This door closes the left half of one bay of a floor-standing cabinet with motor inverters inside.

Seen from the front, measured from the opening's lower left corner:
- The opening is 1101 mm wide and 1766 mm high, and the door lies flush in it with 3 mm all round.
- Pivot pins, 8 mm in diameter and 3 mm long, stand at top and bottom, 16 mm from the left edge and 10 mm behind the front. They are the shoulders of screws, put in from inside the door into two bars behind the front, which stand 1760.2 mm apart.
- A frame 27 mm behind the front takes the door's rubber seal.
- Two 230 V filter fans, 1.3 kg each, snap into 177 mm square cut-outs, centred 344.5 and 756.5 mm across and 120 mm up.
- A swing-handle lock needs a 22 x 100 mm cut-out, centred 1053 mm across and 868 mm up.
- An earth lead comes to the door from the cabinet's terminals.
- Dusty hall; 40 a year.

A flat sheet of this size would flap and leave nothing for the pivots to enter. So the door is a shallow pan: 2 mm DC01, 1095 x 1759 mm, with a 20 mm flange folded back along each edge. The flanges stiffen it and stop 7 mm short of the frame behind.

The pivots enter 8.2 mm holes in the top and bottom flanges, so no separate hinges show or need welding. At least 4.9 mm of sheet remains round each hole. The finished door weighs about 35 kg. Its weight, 535 mm from the pivots, pulls on them with 35 x 9.81 x 535 / 1759 = 104 N, or 6.5 N/mm² on the sheet's edge.

The fan and lock cut-outs are laser-cut in the flat blank before folding, which places them accurately for the snap-in parts. DC01 folds cleanly to a 2 mm inside radius. Powder coating protects it, with the functional places masked.

A door 1760 mm high, with 3 mm all round, would be too tall for its bars. They would leave it 0.2 mm in all, while a folded pan of this height can be 0.5 mm out, so it could jam or not go in. At 1759 mm it has 1.2 mm, and never less than 0.7 mm. It stands on the lower bar, so the gap above it in the opening is 4 mm, 1 mm more than asked.

The top pivot must now reach 1.2 + 2 = 3.2 mm to pass through its flange. A 3 mm shoulder would end short of that, and the door would hang on the screw's head. So the screws' designer is asked for shoulders 4 mm long, which leave 0.8 mm of play, or 0.3 mm with the lowest pan.

The loose pivots are no sure bond, so without an earth lead a stray wire from a 230 V fan could make the door live. The lead's terminal is an M6 weld stud on the inside, 16 mm long, 80 mm across and 400 mm up, near the pivots, where the lead moves little. It is welded on before coating, and the stud and the sheet under the lead's lug are kept free of powder.

The part in build123d (millimetres):

```python
"""Left drive door. The origin is on the pivots' axis, 42 mm below the opening's lower edge; +y points into the cabinet."""

from build123d import *

def grid(du, dv, nu=2, nv=2, at=(0, 0)):
    return [(at[0] + (i - (nu - 1) / 2) * du, at[1] + (j - (nv - 1) / 2) * dv) for i in range(nu) for j in range(nv)]


UP = (0, 0, 1)
RIGHT = (1, 0, 0)
FAR = (0, 1, 0)
SHEET = 2
DOOR_Z = (45, 1804)  # 1.2 lower than the room between the bars, since a folded pan can be 0.5 out
DOOR_D = 20
PAN_BEND = 2
PIVOT, PIVOT_IN = 10, 13  # the hinge's axis behind the door's face, and in from its edge
SCREEN_DOOR, LEFT_ZONE_DOOR, RIGHT_ZONE_DOOR = (2000, 2690, -1), (2745, 3404, -1), (3408, 4067, 1)
LEFT_DRIVE_DOOR = (4160, 5255, -1)
LOCK_IN = 45
LOCK_Z = 910
ZONE_PITCH, METER_Z, CONTROLLER_Z, SWITCH_Z, FAN_Z = 86.5, (1688, 1484, 1278), (1586, 1382, 1175), 1282, 162
TOUCH_PANEL, WALL_CONTROLLER = (2192, 1565, 305, 245), (2508, 1560, 280, 245)  # middle, width, height
LAMPS, BUTTONS, STOP_BUTTON = grid(190, 0, 3, 1, (2345, 1740)), grid(77, 0, 3, 1, (2165, 1354)), [(2319, 1354)]
DOOR_EYE = 8.2
EARTH_STUD, EARTH_STUD_AT = (6, 16), (64, 442)  # M6 weld stud: diameter and length; its place from the origin
CUT = Mode.SUBTRACT
CENTRE = ((0, 0),)


def across(axis, at):
    """The sketch plane square to an axis. Its coordinates are (y, z) for X, (x, z) for Y and (x, y) for Z."""
    return {"X": Plane.YZ.offset(at), "Y": Plane.XZ.offset(-at), "Z": Plane.XY.offset(at)}[axis]


def push(sketch, start, end, axis, mode):
    extrude(sketch, amount=end - start, dir={"X": RIGHT, "Y": FAR, "Z": UP}[axis], mode=mode)


def rod(d, start, end, at=CENTRE, axis="Z", mode=Mode.ADD):
    with BuildSketch(across(axis, start)) as rounds:
        with Locations(*at):
            Circle(d / 2)
    push(rounds.sketch, start, end, axis, mode)


def bore(d, start, end, at=CENTRE, axis="Z"):
    rod(d, start, end, at, axis, CUT)


def pad(w, h, start, end, at=CENTRE, axis="Z", r=0, mode=Mode.ADD):
    with BuildSketch(across(axis, start)) as pads:
        with Locations(*at):
            RectangleRounded(w, h, r) if r else Rectangle(w, h)
    push(pads.sketch, start, end, axis, mode)


def window(w, h, start, end, at=CENTRE, axis="Z", r=0):
    pad(w, h, start, end, at, axis, r, CUT)


def sheet_section(line, t, r, plane):
    """Sheet bent along an open line (the middle of its thickness), with inside radius r."""
    points = [Vector(*p) for p in line]
    ways = [(b - a).normalized() for a, b in zip(points, points[1:])]
    sides = [Vector(-w.Y, w.X) for w in ways]
    mitres = [sides[0], *((a + b) / (1 + a.dot(b)) for a, b in zip(sides, sides[1:])), sides[-1]]
    left, right = ([p + m * s * t / 2 for p, m in zip(points, mitres)] for s in (1, -1))
    with BuildSketch(plane, mode=Mode.PRIVATE) as section:
        Polygon(*right, *left[::-1], align=None)
        for k in range(1, len(points) - 1):
            inner, outer = (left, right) if ways[k - 1].cross(ways[k]).Z > 0 else (right, left)
            fillet(section.vertices().sort_by_distance(inner[k])[0], r)
            fillet(section.vertices().sort_by_distance(outer[k])[0], r + t)
    return section.sketch


def folded(line, t, start, end, axis, r=None):
    push(sheet_section(line, t, r or t, across(axis, start)), start, end, axis, Mode.ADD)


def pan(x, y, z):
    """Sheet with a flange folded toward +y along each edge; each size is (from, to), outside."""
    (face, back), corner = (y[0] + SHEET / 2, y[1]), SHEET + PAN_BEND
    (left, right), (low, high) = ((a + SHEET / 2, b - SHEET / 2) for a, b in (x, z))
    folded([(left, back), (left, face), (right, face), (right, back)], SHEET, z[0] + corner, z[1] - corner, "Z", PAN_BEND)
    folded([(back, low), (face, low), (face, high), (back, high)], SHEET, x[0] + corner, x[1] - corner, "X", PAN_BEND)


def middle(span):
    return (span[0] + span[1]) / 2


def pivot_x(door):
    return door[0] + PIVOT_IN if door[2] < 0 else door[1] - PIVOT_IN


def lock_x(door):
    return door[1] - LOCK_IN if door[2] < 0 else door[0] + LOCK_IN


def zones(door, heights, last_row):
    """Two full rows of seven, and so many at the right of a third."""
    rows = [grid(ZONE_PITCH, 0, 7, 1, (middle(door), z)) for z in heights]
    return rows[0] + rows[1] + rows[2][7 - last_row:]


def door_fittings(door):
    """Where a door has meters, controllers, 22 mm devices and fans."""
    switches = grid(ZONE_PITCH, 0, 7, 1, (middle(door), SWITCH_Z))
    if door == SCREEN_DOOR:
        return [], [], LAMPS + BUTTONS + STOP_BUTTON, []
    if door == LEFT_ZONE_DOOR:
        return zones(door, METER_Z, 0), zones(door, CONTROLLER_Z, 0), switches[:4], [(middle(door), FAN_Z)]
    if door == RIGHT_ZONE_DOOR:
        return zones(door, METER_Z, 2), zones(door, CONTROLLER_Z, 1), switches[:3], [(middle(door), FAN_Z)]
    return [], [], [], grid(412, 0, 2, 1, (middle(door), FAN_Z))


door = LEFT_DRIVE_DOOR

def own(places):
    return [(x - pivot_x(door), z) for x, z in places]

left, right, (low, high) = door[0] - pivot_x(door), door[1] - pivot_x(door), DOOR_Z
sheet = (-PIVOT, SHEET - PIVOT)
meters, controllers, devices, fans = door_fittings(door)
with BuildPart() as part:
    pan((left, right), (-PIVOT, DOOR_D - PIVOT), DOOR_Z)
    bore(DOOR_EYE, low, high)
    rod(EARTH_STUD[0], sheet[1], sheet[1] + EARTH_STUD[1], [EARTH_STUD_AT], "Y")  # for the earth lead; kept free of powder
    for wide, tall, places in ((45, 45, meters), (45, 92, controllers), (177, 177, fans), (22, 100, [(lock_x(door), LOCK_Z)] * (door != LEFT_ZONE_DOOR))):
        if places:
            window(wide, tall, *sheet, own(places), "Y")
    if devices:
        bore(22.4, *sheet, own(devices), "Y")  # holes for the 22 mm devices
    if door == SCREEN_DOOR:
        for x, z, wide, tall in (TOUCH_PANEL, WALL_CONTROLLER):
            window(wide - 20, tall - 20, *sheet, own([(x, z)]), "Y")

result = part.part
```
